This is the operator's left wall of a bench-top coater's cabinet. It carries half of the machine's 68 kg and most of the side connections. Points are (y, z) from the chamber's axis and the bench, with y forward.

The adjoining sheets' outer faces run through (-308, 26), (-295.5, 385), (-188, 385), (-188, 295), (258.2, 295), (338, 107) and (287.4, 26). The second, third, fifth and sixth corners are rolled to 20 mm outside.

- Removable flush panel: (-129, 270), (212, 270), (269, 135), (222, 60), (-134, 60), corners 5 mm. A frame behind it laps 14 mm past its edge.
- 80 mm exhaust fan: (-206, 225), M3 screws on a 71.5 mm square; no finger may reach it.
- Four M16 fittings: z 154, y -258.5, -225, -191.5, -158.
- Mains socket, body 43 mm: (-233, 91), M3 screws on a 38 mm square.
- G3/8 vacuum pipe: (-171, 91).

Forty a year.

Everything here lies in one plane, so the wall is a flat 2 mm DC01 sheet without a bend. One laser cut makes the outline and all holes in true position to each other. It is then welded into the cabinet and powder coated.

The outline follows the outer faces of the neighbouring sheets, with the same 20 mm corners. Floor, back and deck butt against its inside, and the seams lie on the edge, where they can be dressed flush.

The panel's opening is 0.6 mm larger all round than the panel. Its top edge is at 270.6 mm, so the frame's 14 mm lap still fits under the deck.

Fan, gas, socket and vacuum pipe share the strip behind the opening, so none of them comes off with the panel. The fan blows through 15 curved slots, 4 mm wide, which keep fingers out. The other holes are clearance holes: 16.5 mm for M16, 44 mm for the socket and 17 mm for the pipe's 16.7 mm thread.

The model, in CadQuery:

```python
"""Left wall, drawn lying flat: x is the brief's y, y is its z, and z = 0 is the face inside the cabinet."""

from math import cos, radians, sin, tan
import cadquery as cq


def corners_of(dx, dy, about=(0, 0)):
    return [(about[0] + i * dx / 2, about[1] + j * dy / 2) for i in (-1, 1) for j in (-1, 1)]


CLEAR = {2: 2.4, 3: 3.4, 4: 4.5, 5: 5.5, 6: 6.6, 8: 9}  # clearance holes
WALL = 2
CORNER_R = 20
FLOOR_Z, DECK_Z, LEDGE_Z = 26, 295, 385
REAR_Y, LEDGE_Y, NOSE_Y, NOSE_Z = -308, -188, 338, 107
REAR_LEAN, FRONT_LEAN, CHIN_LEAN = 2, 23, 32
CREST_Y = REAR_Y + (LEDGE_Z - FLOOR_Z) * tan(radians(REAR_LEAN))
BROW_Y = NOSE_Y - (DECK_Z - NOSE_Z) * tan(radians(FRONT_LEAN))
CHIN_Y = NOSE_Y - (NOSE_Z - FLOOR_Z) * tan(radians(CHIN_LEAN))
BACK_PATH = [(REAR_Y, FLOOR_Z), (CREST_Y, LEDGE_Z), (LEDGE_Y, LEDGE_Z)]
DECK_PATH = [(LEDGE_Y, DECK_Z), (BROW_Y, DECK_Z), (NOSE_Y, NOSE_Z), (CHIN_Y, FLOOR_Z)]
SIDE_OUTLINE = BACK_PATH + DECK_PATH
SIDE_ROUNDED = BACK_PATH[1:3] + DECK_PATH[1:3]
PANEL_OUTLINE = [(-129, 270), (212, 270), (269, 135), (222, 60), (-134, 60)]
PANEL_R = 5
PANEL_GAP = 0.6
FAN_AT = (-206, 225)
FAN_PITCH = 71.5
GRILLE_SLOT = 4
GRILLE = [(14, 5, 78, 44), (22, 4, 10, 70), (30, 3, 39, 102), (38, 3, 102, 104)]  # radius, slots, first angle, arc
GAS_ROW = [(-258.5 + 33.5 * k, 154) for k in range(4)]
SOCKET_AT = (-233, 91)
SOCKET_HOLE = 44
SOCKET_PITCH = 38
SOCKET_SCREWS = corners_of(SOCKET_PITCH, SOCKET_PITCH, SOCKET_AT)
FORELINE_AT = (-171, 91)


def arc_slot(sketch, width, radius, first, arc):
    """Draw a round-ended slot on an arc about the workplane's origin."""
    a, b = radians(first), radians(first + arc)
    mid = (a + b) / 2
    inner, outer, h = radius - width / 2, radius + width / 2, width / 2

    def at(r, angle, along=0):
        return (r * cos(angle) - along * sin(angle), r * sin(angle) + along * cos(angle))

    return (
        sketch.moveTo(*at(inner, a))
        .threePointArc(at(inner, mid), at(inner, b))
        .threePointArc(at(radius, b, h), at(outer, b))
        .threePointArc(at(outer, mid), at(outer, a))
        .threePointArc(at(radius, a, -h), at(inner, a))
        .close()
    )


def grille(width, rings, about):
    """Rings of (radius, slots, first angle, arc)."""
    sketch = cq.Workplane("XY", origin=(*about, 0))
    for r, n, first, arc in rings:
        for k in range(n):
            sketch = arc_slot(sketch, width, r, first + 360 * k / n, arc)
    return sketch.extrude(WALL)


def side_blank():
    side = cq.Workplane("XY").polyline(SIDE_OUTLINE).close().extrude(WALL)
    for x, y in SIDE_ROUNDED:
        side = side.edges(cq.selectors.NearestToPointSelector((x, y, WALL / 2))).fillet(CORNER_R)
    panel = (
        cq.Workplane("XY")
        .polyline(PANEL_OUTLINE)
        .close()
        .offset2D(PANEL_GAP, "intersection")
        .extrude(WALL)
        .edges("|Z")
        .fillet(PANEL_R + PANEL_GAP)
    )
    return side.cut(panel)


wall = (
    side_blank()
    .cut(grille(GRILLE_SLOT, GRILLE, FAN_AT))
    .pushPoints(corners_of(FAN_PITCH, FAN_PITCH, FAN_AT))
    .circle(CLEAR[3] / 2)
    .cutBlind(WALL)
    .pushPoints(GAS_ROW)
    .circle(16.5 / 2)
    .cutBlind(WALL)
    .pushPoints([SOCKET_AT])
    .circle(SOCKET_HOLE / 2)
    .cutBlind(WALL)
    .pushPoints(SOCKET_SCREWS)
    .circle(CLEAR[3] / 2)
    .cutBlind(WALL)
    .pushPoints([FORELINE_AT])
    .circle(17 / 2)
    .cutBlind(WALL)
)

result = wall
```
